- Carries the current from a busbar to the fixed contact of a vacuum interrupter, and holds the whole tube on the bar.
- Datum: terminal face, z = 0, with z running into the tube.
- Bar end: 30 mm wide with an 11 mm hole. An M10 bolt enters up to 17.5 mm, needs 15 mm of thread and is tightened to 20 N·m.
- Steel cap: outer face at z = 3.5, with a 27 mm hole. A disc with the same hole lies behind it, up to z = 7.2. The joint to the cap is vacuum-tight.
- Contact: back face at z = 43, with a socket 12 mm across and 1.6 mm deep.
- A floating screen with a 36.4 mm opening surrounds it from z = 29. Keep 6 mm away.
- 630 A continuous, 6.3 kA for 4 s, 400 N along the axis, and 50 N sideways on the tube at up to z = 150.5. A fitter may also push the tube's far terminal sideways with 200 N, at z = 144.5.
- Vacuum beyond the cap; furnace near 820 °C.
- 30,000 a year.

Chromium copper conducts well. The furnace softens it, so I size the thread for soft metal: 20 N·m pulls about 10 kN, or 42 N/mm² on half the thread cylinder over 15 mm.

The pad is 34 mm across and 3.5 mm thick. It spans the bar against the side pull and overlaps the cap's hole by 3.5 mm all round for the braze. The fitter's push tips it with 29 N·m; the bolt's 10 kN keeps the face shut on the bar up to about 46 N·m. A 26.7 mm shoulder, 4 mm long, centres both cap and disc.

The stem is 23 mm across, 6.7 mm from the screen. Round the thread 337 mm² is left, so 1.9 A/mm². An 11.9 mm spigot, 1.5 mm long, centres the contact and stops short of the socket's floor, so the faces meet.

The thread is 20 mm deep and its drill ends at 26 mm, leaving 17 mm of solid copper behind the contact.

Turned from 34 mm bar, half the copper would be swarf. It is cold headed instead, and only the seats, the face and the thread are machined.

CAD program (CadQuery, mm):

```python
"""Fixed stem."""

from math import radians, tan
import cadquery as cq

CAP_HOLE = 27
STEM_D = 23
EDGE = 0.5
PAD_D, PAD_H = 34, 3.5
THREAD_D, PITCH, THREAD_L = 10, 1.5, 20  # ISO metric M10 for the busbar's bolt, 20 N m with 15 or more engaged
CORE_D, DRILL_L, DRILL_POINT = THREAD_D - PITCH, THREAD_L + 3 * PITCH, 140
DRILL_TIP = CORE_D / 2 / tan(radians(DRILL_POINT / 2))
BRAZE_PLAY, PUNCHED_PLAY = 0.1, 0.3  # off a spigot in a bored or sized seat, and in a punched hole
SHOULDER_H = 4
SOCKET_D, SPIGOT_H = 12, 1.5
CONTACT_H = 5
Z_CONTACT = 48
FIXED_H = Z_CONTACT - CONTACT_H

pad, shoulder, spigot = PAD_D / 2, (CAP_HOLE - PUNCHED_PLAY) / 2, (SOCKET_D - BRAZE_PLAY) / 2

drill = (
    cq.Workplane("XZ")
    .polyline([(0, 0), (CORE_D / 2, 0), (CORE_D / 2, DRILL_L), (0, DRILL_L + DRILL_TIP)])
    .close()
    .revolve(360, (0, 0), (0, 1))
)

result = (
    cq.Workplane("XY")
    .circle(pad)
    .extrude(PAD_H)
    .faces("<Z")
    .edges()
    .chamfer(EDGE)
    .faces(">Z")
    .workplane()
    .circle(shoulder)
    .extrude(SHOULDER_H)
    .faces(">Z")
    .workplane()
    .circle(STEM_D / 2)
    .extrude(FIXED_H - PAD_H - SHOULDER_H)
    .faces(">Z")
    .workplane()
    .circle(spigot)
    .extrude(SPIGOT_H)
    .faces(">Z")
    .edges()
    .chamfer(EDGE)
    .faces("<Z")
    .workplane()
    .cskHole(THREAD_D, THREAD_D + 2 * EDGE, 90, depth=THREAD_L)
    .cut(drill)
)
```
